A servo sits inside each box-shaped leg of a small walking robot. The wall that faces the other leg closes the box and lets the servo's lead out towards the body. Datum: middle of the wall's lower edge, y to the rear, z up, in mm.

- Front and rear walls are 2.5 thick, outer faces at y = ±17. They have openings 3.2 high and 2.5 deep at z = 10.5, 16.5, 22.5, 28.5 and 34.5. The front one is glued; the rear one must pull off.
- The top panel is 2.5 thick, its upper face at z = 45, with fingers 3 wide at y = ±3 and ±9.
- Servo and mounting fill the leg up to z = 33.5.
- The lead ends in a plug, 7.6 × 2.5 across. It rises to a hole in the body above the middle between the legs, and the leg turns 45° each way.
- The servo's 0.16 N·m reaches the side walls through the rear wall, 17.5 between their mid-planes.
- Quantity: 100 a year.

The lead needs a way out that the servo does not block and that stays near the hip axis. Free height runs from the mounting at 33.5 mm to the top panel's underside at 42.5 mm. The opening is 9 × 5 mm, centred at z = 37, so it spans 34.5 to 39.5 mm. The 7.6 × 2.5 mm plug passes through it, and a servo can be changed without cutting its lead. At mid-depth, the opening moves least as the leg turns.

Five fingers, 3 mm high, enter each end wall. At the rear they carry the servo's twist as shear, 160 / 17.5 = 9 N a side, although that wall is not glued. The 0.2 mm play in its openings lets it pull off straight.

The wall is 2.5 mm card, 29 mm wide between the end walls and 34 mm over the fingers, and laser-cut with the opening's corners rounded to 1 mm.

The model, in CadQuery:

```python
"""Leg inner, drawn flat: x runs to the rear, y up from the wall's lower edge, z through the card.

BODY_Z, HIP_SERVO_Z, LEG_TOP, LEG_Z and LEG_LEAD_Z are heights above the ground, with the robot standing straight.
"""

import cadquery as cq

T = 2.5  # panels
PLY = 1.5  # thin plies under the hip servo
PLAY = 0.2  # a notch or slot is this much wider than its finger
BODY_Z = 58
FINGERS = 4  # default along a level edge; the leg gives its own count
SPLINE_TOP = 11
HORN_T = 1.5
HORN_TOP = SPLINE_TOP + HORN_T
INSERT_PLIES = 2
HIP_SERVO_Z = BODY_Z + 2 * T + INSERT_PLIES * PLY
LEG_D = 34
LEG_H = 45
LEG_TOP = HIP_SERVO_Z - HORN_TOP
LEG_Z = LEG_TOP - LEG_H
LEG_FINGER = 3
LEG_FINGERS_Y = 4
LEG_FINGERS_Z = 5
LEG_LEAD_CUT, LEG_LEAD_Z = (9, 5), 45.5  # passes a servo plug


def side_wall(depth, height, finger, level_z, upright, upright_z, levels=FINGERS, uprights=2, t=T):
    """A side wall: fingers into both ends, notched along one level edge."""
    wall = cq.Workplane("XY").box(depth - 2 * t, height, t, centered=(True, False, False))
    fingers = (
        cq.Workplane("XY", origin=(0, upright_z, 0))
        .rarray(depth, 2 * upright, 1, uprights)
        .rect(depth, upright)
        .extrude(t)
    )
    notches = (
        cq.Workplane("XY", origin=(0, level_z, 0))
        .rarray(2 * finger, t, levels, 1)
        .rect(finger + PLAY, t)
        .extrude(t)
    )
    return wall.union(fingers).cut(notches)


def leg_side_wall():
    return side_wall(LEG_D, LEG_H, LEG_FINGER, LEG_H - T / 2, LEG_FINGER, LEG_H / 2, LEG_FINGERS_Y, LEG_FINGERS_Z)


lead_cut = (
    cq.Workplane("XY", origin=(0, LEG_LEAD_Z - LEG_Z, 0))
    .rect(*LEG_LEAD_CUT)
    .extrude(T)
    .edges("|Z")
    .fillet(1)
)
panel = leg_side_wall().cut(lead_cut)

result = panel
```
